- Closes the service opening on the outside of a right-angled bend in a robot's wrist, where plugs are reached.
- Datum: centre of the casting's milled face, which lies at 45° to both legs. Y runs along the bend, X across it.
- The face's rim is an oval about 110 mm along Y and 77 mm along X.
- The casting's legs are 92 mm round. The cover must carry their shape on over the bend, which peaks about 23 mm above the face.
- M3 threads, right through the casting's 5 mm rim and open to the inside, at about (0, 45) and (±26, −21). The sealing screws are M3 × 8 with 5.5 mm heads.
- A foam ring on the face, 1 to 5 mm inside the rim and 1.5 mm thick, should end up 1 mm thick.
- Spatter, dust and splashes; IP54. People touch it.
- 400 a year.

This is a light, curved shell that has to match a painted casting, so I mould it in PC-ABS with a 2.5 mm wall and paint it. The skin narrows away from the face, and the part draws straight off its core.

Three bosses reach 1 mm below the rim and stand on the metal. They, not the fitter's hand, set the foam to 1 mm, and the screws clamp solid plastic instead of bending the shell. Each screw head sits in a tapered recess, 6.4 mm wide at its floor, out of reach of sleeves. The 3 mm floor leaves 5 mm of an M3 × 8 in the thread.

At the ends of the oval the skin meets the face at about 45°, which would give a feather edge. The rim therefore ends in a blunt land 0.6 mm high, with 3° of draft.

The part in build123d (millimetres):

```python
"""First wrist cover."""

import math
from dataclasses import dataclass
from functools import cache
from build123d import *

J5_ASIDE, J5_UP = 108, 83
J6_ASIDE, J6_UP = 75, 54
SLIP = 0.04
CLEAR = {3: 3.4, 4: 4.5, 5: 5.5, 6: 6.6, 8: 9, 10: 11}
SUNK_DEPTH = 0.4
GAP = 1  # to each side of z = 0
OUTPUT_FACE = 2
LINK_END = 3
BAND_T = 2
SEAL_RAMP, SLEEVE_WALL = 25, 2.5  # angle of the cones that lead into the lip seals (DIN 3760)
CAM_HUB = 4
PLATE_T = 9
PILOT_H = 1.5
CUP_PILOT = 3
STACK_ROOM = 0.8
FLUTE_D = 5
FLUTE_DEPTH = 1
SHAFT_TAIL, TUBE_TAIL, READER_BACK = 5.5, 11, 13.5  # behind the brake: ends of rotor shaft and cable tube, and the reader
CUP_FLOOR = 5
BOARD_T = 1.6
BOARD_POST = 5


@dataclass(frozen=True, eq=False)
class Module:
    """One size of hollow joint module."""
    name: str
    skin: float  # the link's diameter at the joint
    frame: int  # strain wave gear: size, ratio, outside, length, depth of the outer ring's face
    ratio: int
    gear: float
    gear_l: float
    ring_face: float
    mount_pcd: float  # screw circle of the outer ring; long screws into the link, short ones into the housing
    mount_m: int
    mount_l: tuple
    spline: float  # circular spline: outside, screw circle, count, thread, length, height of the heads' seat
    out_pcd: float
    out_n: int
    out_m: int
    out_l: int
    out_seat: float
    cup: float  # pitch diameter of the flexspline, and width of the wave generator
    cam_w: float
    hub: float  # output hub and its pocket
    pocket: float
    socket: float  # bore of the next link on the output flange, and its radial screws
    radial_m: int
    radial_l: int
    axial: tuple  # tapped holes in the hub's face: circle, count, thread
    flange_t: float  # motor housing
    wall_t: float
    pilot: float
    boss: float
    barrel: float
    plate_pcd: float
    plate_m: int
    ledge: float  # bore of the link behind the module's seat
    watts: int  # frameless motor
    stator: float
    air_gap: float
    stack: float
    end_turn: float
    bore: float  # rotor shaft, from the inside and from the front
    nose: float
    ramp: float  # how far under a seal's track its lead-in starts, on the diameter
    journal: float
    rotor_seat: float
    brake_seat: float
    bearing: float
    seals: tuple  # outside of the lip seals on nose and sleeve
    tube: tuple  # cable tube: outside, wall
    tube_bearing: tuple  # number, bore, outside
    brake: tuple  # outside, length, screw circle, holding torque
    brake_screw_l: int
    shell: float  # outside of the encoder cup
    board: tuple  # outside, hole, screw circle
    pad: tuple  # thermal pad under the bridge: radius of its middle, length, width
    sockets: float  # circle of the board's sockets
    lanes: dict  # where each lead of the harness lies in the tube
    pair: float  # diameter of the motor rail's pair
    motor_lead: float
    rated: int
    peak: int
    speed: int
    grams: dict

    brim = property(lambda s: OUTPUT_FACE - s.gear_l)
    seat = property(lambda s: s.brim - s.flange_t)
    wall = property(lambda s: s.brim - s.wall_t)
    stack_front = property(lambda s: s.wall - 1 - s.end_turn)
    stack_rear = property(lambda s: s.stack_front - s.stack)
    barrel_end = property(lambda s: s.stack_rear - s.end_turn - 2.5)
    plate_front = property(lambda s: s.barrel_end + PILOT_H)
    plate_rear = property(lambda s: s.barrel_end - PLATE_T)
    brake_rear = property(lambda s: s.plate_rear - s.brake[1])
    shaft_end = property(lambda s: s.brake_rear - SHAFT_TAIL)
    tube_end = property(lambda s: s.brake_rear - TUBE_TAIL)
    reader = property(lambda s: s.brake_rear - READER_BACK)
    cup_bore = property(lambda s: s.brake[0] + 1)
    cup_front = property(lambda s: s.plate_rear + CUP_PILOT)
    cup_floor = property(lambda s: s.reader - BOARD_T)
    cup_rear = property(lambda s: s.cup_floor - CUP_FLOOR)
    board_front = property(lambda s: s.cup_rear - BOARD_POST)
    board_rear = property(lambda s: s.board_front - BOARD_T)
    play = property(lambda s: 0.1 if s.gear > 100 else SLIP)  # of the module in its link
    gear_float = property(lambda s: s.play + 0.02)  # of the gear on its pilot, where it finds the cam's axis
    socket_play = property(lambda s: 0.06 if s.gear > 100 else SLIP)  # of the output flange in the next
    sleeve = property(lambda s: s.journal + 2 * SLEEVE_WALL)
    ramp_l = property(lambda s: round(s.ramp / 2 / math.tan(math.radians(SEAL_RAMP)), 1))
    cam_rear = property(lambda s: -s.cam_w - CAM_HUB)
    lip_front = property(lambda s: s.stack_rear - STACK_ROOM)
    tube_bore = property(lambda s: s.tube[0] - 2 * s.tube[1])
    flute_pcd = property(lambda s: s.brake_seat - 2 * FLUTE_DEPTH + FLUTE_D)
    encoder_seat = property(lambda s: s.brake_seat - 2 * FLUTE_DEPTH - 0.4)
    band_seat = property(lambda s: s.skin - 2 * BAND_T)
    radial_seat = property(lambda s: s.band_seat / 2 - SUNK_DEPTH)
    out_angles = property(lambda s: [360 / s.out_n * (k + 0.5) for k in range(s.out_n)])
    axial_angles = property(lambda s: [360 / s.axial[1] * k for k in range(s.axial[1])])
    hub_dowel = property(lambda s: s.hub - 9)


NARROW_LANES = {"power": (-0.6, -2.6), "bus": (2.8, 0.5), "aux": (-1.6, 1.9)}
MEDIUM = Module("Medium", skin=110, frame=20, ratio=121, gear=90, gear_l=28.5, ring_face=-9.5, mount_pcd=84, mount_m=3, mount_l=(30, 22),
                spline=70, out_pcd=62, out_n=12, out_m=4, out_l=30, out_seat=16, cup=50, cam_w=10,
                hub=76, pocket=38, socket=99, radial_m=4, radial_l=12, axial=(46, 12, 4),
                flange_t=6, wall_t=4, pilot=72, boss=44, barrel=76, plate_pcd=69, plate_m=3, ledge=77.5,
                watts=200, stator=60, air_gap=39, stack=14, end_turn=4,
                bore=19, nose=22, ramp=2, journal=25, rotor_seat=29, brake_seat=24, bearing=37, seals=(30, 37),
                tube=(18, 1.5), tube_bearing=(6703, 17, 23), brake=(52, 15, 44, 0.9), brake_screw_l=22, shell=57,
                board=(60, 17, 44), pad=(19, 11, 13), sockets=42, lanes=NARROW_LANES, pair=3.8, motor_lead=2.8, rated=50, peak=113, speed=150,
                grams=dict(flexspline=65, outer=290, inner=170, spline=140, cam=100, core=140, winding=70, rotor=50, brake=150, disc=12))
SMALL = Module("Small", skin=92, frame=17, ratio=101, gear=80, gear_l=26.5, ring_face=-7.5, mount_pcd=74, mount_m=3, mount_l=(30, 22),
               spline=60, out_pcd=54, out_n=8, out_m=3, out_l=30, out_seat=17, cup=43, cam_w=9,
               hub=66, pocket=24, socket=81, radial_m=4, radial_l=10, axial=(35, 8, 5),
               flange_t=6, wall_t=4, pilot=62, boss=38, barrel=66, plate_pcd=59, plate_m=3, ledge=67.5,
               watts=100, stator=50, air_gap=33, stack=12, end_turn=4,
               bore=15, nose=18, ramp=2, journal=20, rotor_seat=24, brake_seat=19.5, bearing=32, seals=(26, 32),
               tube=(14, 1), tube_bearing=(6702, 15, 21), brake=(46, 14, 39, 0.6), brake_screw_l=22, shell=51,
               board=MEDIUM.board, pad=MEDIUM.pad, sockets=MEDIUM.sockets, lanes=NARROW_LANES, pair=MEDIUM.pair, motor_lead=2.6, rated=21, peak=70, speed=180,
               grams=dict(flexspline=55, outer=215, inner=115, spline=85, cam=65, core=80, winding=40, rotor=32, brake=110, disc=9))
STOCK = 2
WRIST_CAP = -88
WRIST_CAP_R = 26
WRIST_BLEND = 5
COVER_T = 2.5
GASKET_T = 1
COVER_BOSS = 10
COVER_FLOOR = 3
COVER_SCREW_IN = 10
COVER_LAND, LAND_DRAFT = 0.6, 3  # the blunt rim of a cover whose skin meets its face at a slant


@dataclass(frozen=True, eq=False)
class Link:
    """A hollow casting. legs: the rounds (y, z, radius) from each mouth to the corner; bends: inner and outer radius there."""
    legs: tuple
    bends: tuple
    corner: tuple
    cover: tuple  # the cover's face: the way it looks, from +y toward +z, its distance from the corner, the way of its single screw
    seats: tuple = ()  # (module, place): where a module is screwed in
    sockets: tuple = ()  # (module, place): where it sits on an output flange or a spigot

    @property
    def cover_plane(self):
        angle, distance, way = self.cover
        out = Vector(0, math.cos(math.radians(angle)), math.sin(math.radians(angle)))
        return Plane(Vector(0, *self.corner) + out * distance, x_dir=(way, 0, 0), z_dir=out)


RS = SMALL.skin / 2
TO_Y = Rot(-90, 0, 0)
J5_SEAT, J6_SEAT = Pos(0, J5_ASIDE, J5_UP) * TO_Y, Pos(0, J6_ASIDE, J6_UP) * Rot(0, 0, 180)
SEAT_END, SOCKET_END = STOCK - GAP, STOCK - LINK_END  # how far the raw casting stands past the gap
WRIST_1 = Link((((0, -SOCKET_END, RS), (0, J5_UP, RS)), ((J5_ASIDE + SEAT_END, J5_UP, RS), (0, J5_UP, RS))),
               (7, 78), (0, J5_UP), (135, 10, 1), seats=((SMALL, J5_SEAT),), sockets=((SMALL, Pos()),))


def polar(diameter, angles):
    return [(diameter / 2 * math.cos(math.radians(a)), diameter / 2 * math.sin(math.radians(a))) for a in angles]


def corners(profile):
    """The points of a turned profile of (diameter, z) or (diameter, z, chamfer), as (radius, z)."""
    points, out = [Vector(p[0] / 2, p[1]) for p in profile], []
    for k, (p, given) in enumerate(zip(points, profile)):
        out += [p + (q - p).normalized() * given[2] for q in (points[k - 1], points[(k + 1) % len(points)])] if given[2:] else [p]
    return [(p.X, p.Y) for p in out]


def half_section(profile, place=Pos()):
    return place * Plane.XZ.location * Face(Wire.make_polygon(corners(profile)))


def turn(profile, place=Pos(), mode=Mode.ADD):
    revolve(half_section(profile, place), Axis(place), mode=mode)


def oval(inner, outer, half_width):
    """The section of a link between two points of its middle plane."""
    middle, half = (inner + outer) / 2, (inner - outer) / 2
    turns = [k * math.pi / 12 for k in range(24)]
    return Wire([Edge.make_spline([middle + half * math.cos(t) + Vector(half_width * math.sin(t), 0, 0) for t in turns],
                                  periodic=True, parameters=list(range(25)))])


def swept_bend(link, wall):
    """Two tapering legs and the bend between them, less a wall all round."""
    middle = [[Vector(0, y, z) for y, z, _ in leg] for leg in link.legs]
    ways = [Vector(0, *(round(v) for v in tuple((m[0] - m[-1]).normalized())[1:])) for m in middle]
    rounds = [[(m + ways[1 - k] * (r - wall), m - ways[1 - k] * (r - wall), r - wall) for m, (_, _, r) in zip(middle[k], leg)]
              for k, leg in enumerate(link.legs)]
    arcs = []
    for side, radius in enumerate((link.bends[0] + wall, link.bends[1] - wall)):
        (a, u), (b, v) = [(leg[-1][side], (leg[-2][side] - leg[-1][side]).normalized()) for leg in rounds]
        corner = a + u * ((b - a).cross(v).X / u.cross(v).X)
        arc = Edge.make_tangent_arc(corner + u * radius, -u, corner + v * radius)
        arcs.append([arc @ (k / 8) for k in range(9)])
    widths = []
    for k, leg in enumerate(rounds):
        share = ((arcs[0][-k] + arcs[1][-k]) / 2 - middle[k][-1]).dot(ways[k]) / (middle[k][-2] - middle[k][-1]).dot(ways[k])
        widths.append(leg[-1][2] + (leg[-2][2] - leg[-1][2]) * share)
    bend = [oval(i, o, widths[0] + (widths[1] - widths[0]) * (1 - math.cos(k * math.pi / 8)) / 2) for k, (i, o) in enumerate(zip(*arcs))]
    first, last = ([oval(*r) for r in leg[:-1]] for leg in rounds)
    lofts = [Solid.make_loft(first + bend[:1], ruled=True), Solid.make_loft(bend), Solid.make_loft(bend[-1:] + last[::-1], ruled=True)]
    walls = [face for loft in lofts for face in loft.faces() if face.geom_type != GeomType.PLANE]
    return Solid(Shell(walls + [Face(first[0]), Face(last[0])])).fix()


def wrist_tee(wall):
    """The second wrist link: a barrel with a domed rear, and a neck that blends into its side."""
    r, tip = RS - wall, WRIST_CAP + wall
    with BuildPart() as tee:
        with BuildSketch(Plane.YZ):
            with Locations((J6_ASIDE, tip)):
                half = Rectangle(r, J6_UP + SEAT_END - tip, align=Align.MIN)
            fillet(half.vertices().group_by(Axis.X)[-1].sort_by(Axis.Y)[0], WRIST_CAP_R - wall)
        revolve(axis=Axis(J6_SEAT))
        if not wall:
            turn([(0, -SOCKET_END), (2 * RS + 4, -SOCKET_END), (2 * RS - 8, J6_ASIDE), (0, J6_ASIDE)], TO_Y)
            fillet(tee.edges().filter_by(GeomType.BSPLINE), WRIST_BLEND)
    return tee.part.solid()


@cache
def skin(link, wall=0):
    return swept_bend(link, wall) if link.legs else wrist_tee(wall)


@cache
def cover_rim(link, z=0):
    """Where the cover's face, or a plane z above it, meets the skin: 32 points, each with the way inward, in that plane."""
    plane, body = link.cover_plane.offset(z), skin(link)
    ends = [plane.to_local_coords(p).Y for p, _ in body.find_intersection_points(Axis(plane.origin, plane.y_dir))]
    centre, rim = plane.from_local_coords((0, (min(ends) + max(ends)) / 2, 0)), []
    for x, y in polar(2, [90 + 11.25 * k for k in range(32)]):
        way = plane.x_dir * x + plane.y_dir * y
        point, normal = max(body.find_intersection_points(Axis(centre, way)), key=lambda hit: (hit[0] - centre).dot(way))
        rim.append((plane.to_local_coords(point), -Vector(normal.dot(plane.x_dir), normal.dot(plane.y_dir)).normalized()))
    return rim


def cover_screws(link):
    """One screw at the cover's tip and two toward its other end, in the face's plane."""
    return [(round(q.X, 1), round(q.Y, 1)) for q in (p + way * COVER_SCREW_IN for p, way in (cover_rim(link)[k] for k in (0, 11, 21)))]


def beyond(plane, z):
    """All that lies more than z outside a plane."""
    return plane.location * Solid.make_box(400, 400, 200, Plane((-200, -200, z)))


def cover_foot(place):
    return place * Solid.make_cone(COVER_BOSS / 2 - 1.2, COVER_BOSS / 2 - 1.1, GASKET_T + 0.5)


def cover_recess(place):
    return place * Solid.make_cone(3.2, 3.7, 25, Plane((0, 0, COVER_FLOOR)))


def cover_hole(place):
    return place * Solid.make_cylinder(CLEAR[3] / 2, COVER_FLOOR)


@cache
def cover_outside(link):
    """The link's skin, seen from the cover's face. On a bend it ends in a drafted land, so the rim has no feather edge."""
    outside = link.cover_plane.location.inverse() * skin(link)
    if not link.legs:
        return outside
    top, slope = GASKET_T + COVER_LAND, math.tan(math.radians(LAND_DRAFT))
    rims = [[Vector(p.X, p.Y, z) + way * (z - top) * slope for p, way in cover_rim(link, top)] for z in (0, 40)]
    return outside & Solid.make_loft([Wire([Edge.make_spline(rim, periodic=True, parameters=list(range(33)))]) for rim in rims], ruled=True)


@cache
def cover_room(link):
    """The inside of a cover, seen from its face, less its bosses."""
    bosses = [Pos(x, y, -2) * Solid.make_cone(COVER_BOSS / 2, COVER_BOSS / 2 + 0.7, 40) for x, y in cover_screws(link)]
    return (link.cover_plane.location.inverse() * skin(link, COVER_T)).cut(*bosses)


def way(frame, x=0, y=0, z=1):
    return [round(v, 6) for v in ((frame * Pos(x, y, z)).position - frame.position).normalized()]


link = WRIST_1

places = [Pos(x, y, 0) for x, y in cover_screws(link)]
with BuildPart() as cap:
    add(cover_outside(link))
    add(beyond(Plane.XY, GASKET_T), mode=Mode.INTERSECT)
    add(cover_room(link), mode=Mode.SUBTRACT)
    add([cover_foot(p) for p in places])
    add([cut(p) for p in places for cut in (cover_recess, cover_hole)], mode=Mode.SUBTRACT)

result = cap.part
```
